This rotating brush sweeps dirt from a wall into the path of a robot vacuum. Heights are from the floor, on the brush's upright axis.

- The drive is a 5.6 mm square shaft from 16 mm down to 9 mm, with a 2.3 mm screw pilot in its end.
- The shaft comes through a 12 mm hole in the robot's floor, 13 to 15 mm up. A moving bumper strip has its underside at 10.8 mm and comes within 7 mm of the axis.
- The robot's side is 70.5 mm from the axis. The sweep must come within 20 mm of a wall touching that side.
- It turns at 180 rpm with 0.04 N m.
- It must give way to cables and chair legs, and users replace it with one screwdriver.
- 50,000 are fitted each year.

Arms that meet chair legs all day should bend, so the whole brush is one TPE moulding with no bristles to shed. The radius is 60 mm, which leaves 10.5 mm to a wall at the robot's side. At that radius 0.04 N m gives 0.7 N at a tip.

Three arms slope from the hub to the floor and thin from 2.4 to 1.2 mm. Beyond 36 mm each splits into three fingers 1.4 mm wide, which bend singly and pass over the same ring one after another. If the free tips ended 0.1 mm above the floor, only their own sag would bring them down on it and they couldn't follow its hollows. The arms therefore slope more, so that the free tips would lie 3 mm below the floor and are bent up by it.

A stem under 11 mm across passes the bumper strip and the 12 mm hole. It has a 5.7 mm square socket. Below the strip the hub widens to 20 mm to carry the arms, and the screw's head is sunk into its underside. The socket's wall is only about 1.2 mm at the corners, so a jammed brush should be tested there.

The part in FreeCAD (millimetres):

```python
"""Side brush."""

import FreeCAD as App
import Part
from FreeCAD import Vector

SQUARE = 5.6
R_SIDE_BRUSH = 60


def outline(points):
    """A closed face through the points."""
    return Part.Face(Part.makePolygon([*points, points[0]]))


def spun(profile):
    """A profile of (r, z) points, revolved about an upright axis."""
    face = outline([Vector(0, r, z) for r, z in profile])
    return face.revolve(Vector(0, 0, 0), Vector(0, 0, 1), 360)


def side_brush_arm():
    """Section along an arm, whose free tip lies 3 mm below the floor, so that the floor bends it up."""
    return [(8, 6.2), (R_SIDE_BRUSH, -3), (R_SIDE_BRUSH, -1.8), (8, 8.6)]


arm = [(7, -3), (30, -2.6), (R_SIDE_BRUSH - 0.5, -5.6), (R_SIDE_BRUSH - 0.5, -4.2), (36, -1.9), (36, -0.7), (R_SIDE_BRUSH - 0.2, -0.7), (R_SIDE_BRUSH - 0.2, 0.7),
       (36, 0.7), (36, 1.9), (R_SIDE_BRUSH - 0.5, 4.2), (R_SIDE_BRUSH - 0.5, 5.6), (30, 2.6), (7, 3)]
arm = outline([Vector(x, y, -4) for x, y in arm]).extrude(Vector(0, 0, 14))

part = spun([(1.6, 7), (3.2, 7), (3.3, 4), (6, 4), (10, 6), (10, 9), (5.4, 10), (5.2, 16), (1.6, 16)])
section = spun(side_brush_arm())
arms = [section.common(arm.rotated(Vector(0, 0, 0), Vector(0, 0, 1), a)) for a in (30, 150, 270)]
part = part.multiFuse(arms).removeSplitter()

side = SQUARE + 0.1
part = part.cut(Part.makeBox(side, side, 7, Vector(-side / 2, -side / 2, 9)))

result = part.removeSplitter()
Part.show(result)
```
